The rod links the piston of a small air cylinder to two jaw levers. Heights are from the piston's inner seat, jaws open; the rod moves 2.75 mm down from there.
- Piston: 3 mm H7 bore, 3.5 deep above the seat, with an M2 thread below it
- O-ring fitted in the body, about 2.55 mm inside, which the rod enters from above, thread first
- Guide of 3.07 mm before coating, from 9.9 to 16
- Slot 7 mm wide above the guide, floor at 17.5, with a pocket 14 mm long down to 16
- A pressed 2 × 6 mm cross pin at 24.05, square to the slot within 2°, also while the piston is screwed on
- Jaw forks 2.3 mm thick slide onto the pin from both sides, 1.1 mm off the mid-plane
- Free space round the axis at the pin: 2.3 mm sideways and upwards
- Undersides of the jaws: up to 3.4 mm below the pin as they slide on, less after that
- 100 N in blows, millions of times; must not rust
- 1,200 a year

A surface that a seal rubs and that must not rust asks for stainless steel. I take cold-drawn 303, which turns well, and grind the seal track to 2.98 mm. The same diameter centres the piston.

The end cannot be round all the way, or the pin would twist. A crosshead 9 mm across and 1 mm thick, with flats at 6.85 mm, runs between the slot walls and holds the pin within 1.5°. It also takes the torque when the piston is screwed on. Above it the head is milled to 2 mm, so that a fork passes on each side, and tapers at 30° lead the forks past.

The M2 thread slips through the fitted O-ring. The shoulder starts at 2.4 mm, inside the seal's 2.55, and a cone of 20° a side opens the rubber gently.

The thread relief, 1.5 mm thick, is the weakest section: 100 N / 1.77 mm² = 57 MPa. Its corners have 0.2 mm radii because the load repeats.

The part in build123d (millimetres):

```python
"""Piston rod. Stands on its shoulder at z = 0, the M2 thread below it and the lead-in for the seal above"""

from math import cos, radians, tan
from build123d import *

M2 = 2
PIVOT_X, PIVOT_Z = 13, 40
BORE_TOP = 23
LEAD, SMALL_LEAD = 0.3, 0.2  # chamfers of the rod, and of the mouth of its pin hole
OPEN_ANGLE = 9
FORK_V = -0.5
FLARE_ANGLE = 30
ROD_D = 2.98  # ground seal track, whose end is the pilot of the piston
ROD_NOSE_D, ROD_NOSE_ANGLE = 2.4, 20  # lead-in, which starts inside the 2.55 bore of the fitted seal
ROD_HEAD_D, ROD_FLATS, ROD_ABOVE, HEAD_LENGTH = 4.4, 2, 2, 5.6  # head, about the pin
FLATS_W = 3  # beyond this the flats taper at FLARE_ANGLE, and lead the forks past
CROSSHEAD_D, CROSSHEAD_FLATS, CROSSHEAD_H = 9, 6.85, 1  # between the slot walls it keeps the pin square within 1.5 degrees
ROD_THREAD, RELIEF_D, RELIEF_W = 4.4, 1.5, 1.4
RELIEF_R, RELIEF_ANGLE = 0.2, 30  # root radius and ramp as in DIN 76
CENTRE_DEPTH, CENTRE_ANGLE = 0.8, 60  # for the tailstock
DRIVE_SEAT = 1.98
PILOT_DEPTH = 3.5
BUMPER_T = 2
PISTON_TOP = BORE_TOP - BUMPER_T
DRIVE_Z = PIVOT_Z + PIVOT_X * tan(radians(OPEN_ANGLE)) + FORK_V / cos(radians(OPEN_ANGLE))
ROD_Z = PISTON_TOP - PILOT_DEPTH
ROD_PIN = DRIVE_Z - ROD_Z
ROD_NOSE = (ROD_D - ROD_NOSE_D) / 2 / tan(radians(ROD_NOSE_ANGLE))
RELIEF_RAMP = (M2 - RELIEF_D) / 2 / tan(radians(RELIEF_ANGLE))
UP = (Align.CENTER, Align.CENTER, Align.MIN)


def sink(radius, mouth, depth):
    """A hole with a 90 degree countersink, at the current locations."""
    CounterSinkHole(radius, mouth / 2, depth, counter_sink_angle=90)


def nearest(shapes, point):
    return shapes.sort_by_distance(point)[0]


def head_corners(half):
    """Outline of the flats of the rod head, half either side of the axis, and of their tapers, clockwise."""
    tip = FLATS_W / 2 + half / tan(radians(FLARE_ANGLE))
    return [(-tip, 0), (-FLATS_W / 2, half), (FLATS_W / 2, half), (tip, 0), (FLATS_W / 2, -half), (-FLATS_W / 2, -half)]


top = ROD_PIN + ROD_ABOVE
head = top - HEAD_LENGTH
neck = head - CROSSHEAD_H
relief = [(RELIEF_D / 2, RELIEF_RAMP - RELIEF_W), (RELIEF_D / 2, 0)]
with BuildPart() as rod:
    with BuildSketch(Plane.XZ) as profile:
        Polygon(
            (0, CENTRE_DEPTH - ROD_THREAD), (CENTRE_DEPTH * tan(radians(CENTRE_ANGLE / 2)), -ROD_THREAD),
            (M2 / 2 - LEAD, -ROD_THREAD), (M2 / 2, LEAD - ROD_THREAD),
            (M2 / 2, -RELIEF_W), *relief, (ROD_NOSE_D / 2, 0), (ROD_D / 2, ROD_NOSE), (ROD_D / 2, neck),
            (CROSSHEAD_D / 2 - LEAD, neck), (CROSSHEAD_D / 2, neck + LEAD),
            (CROSSHEAD_D / 2, head - LEAD), (CROSSHEAD_D / 2 - LEAD, head), (ROD_HEAD_D / 2, head),
            (ROD_HEAD_D / 2, top - LEAD), (ROD_HEAD_D / 2 - LEAD, top), (0, top), align=None)
        fillet([nearest(profile.vertices(), corner) for corner in relief], RELIEF_R)
    revolve(axis=Axis.Z)

    # Flats of the crosshead and of the head
    with Locations(*[(0, side * (CROSSHEAD_FLATS + CROSSHEAD_D) / 2, neck) for side in (-1, 1)]):
        Box(CROSSHEAD_D, CROSSHEAD_D, CROSSHEAD_H, align=UP, mode=Mode.SUBTRACT)
    with BuildSketch(Plane.XY.offset(head)):
        Circle(CROSSHEAD_D / 2)
        Polygon(*head_corners(ROD_FLATS / 2), align=None, mode=Mode.SUBTRACT)
    extrude(amount=HEAD_LENGTH, mode=Mode.SUBTRACT)
    with Locations(Plane.XZ.offset(ROD_FLATS / 2)):
        with Locations((0, ROD_PIN)):
            sink(DRIVE_SEAT / 2, DRIVE_SEAT + 2 * SMALL_LEAD, ROD_FLATS)

result = rod.part
```
